Three high-pressure air tanks feed a central hub, each through one of these lines. Both ends go into compression connectors for 3/4 inch (19.05 mm) tube. The connectors face each other on one axis, and the floors of their sockets are 100 mm apart. Working pressure is 20.7 MPa, and a relief valve opens at 22.8 MPa. Each line passes about 1 kg/s of dry air during a ten-second flight, from a tank adapter with a 15 mm bore. The hub has no other support than these three lines. With the valves on it, it weighs about 7 kg, and landings reach 11 g. The vehicle needs three a year.

With the diameter and the length set by the connectors, the wall is what I can choose. A 2 mm wall leaves a bore of 15.05 mm, which matches the adapter, so the line is no narrower than what feeds it. At 22.8 MPa the hoop stress at the bore is 22.8 × (9.525² + 7.525²) / (9.525² − 7.525²), or 99 MPa. That is about half the yield of annealed 304. In a landing each line carries a third of 7 kg at 11 g, or 250 N. Even with all 100 mm as the lever, that bends its 414 mm³ section at only 60 MPa.

Stainless tube takes the ferrules' bite and doesn't rust inside, upstream of a regulator. It is sawn to 100 mm from stock and deburred. It stays straight, as both connectors share one axis.

CAD program (CadQuery, mm):

```python
"""Tank tube."""

import cadquery as cq

INCH = 25.4
MAIN_TUBE = INCH * 3 / 4
MAIN_WALL = 2
NECK_END = 280
ADAPTER_L = 108
HUB_AF = 80
MAIN_SOCKET = 16
TANK_TUBE_L = NECK_END - ADAPTER_L - HUB_AF / 2 - 2 * MAIN_SOCKET
d = MAIN_TUBE
wall = MAIN_WALL
length = TANK_TUBE_L

result = (
    cq.Workplane("XY")
    .circle(d / 2)
    .circle(d / 2 - wall)
    .extrude(length)
)
```
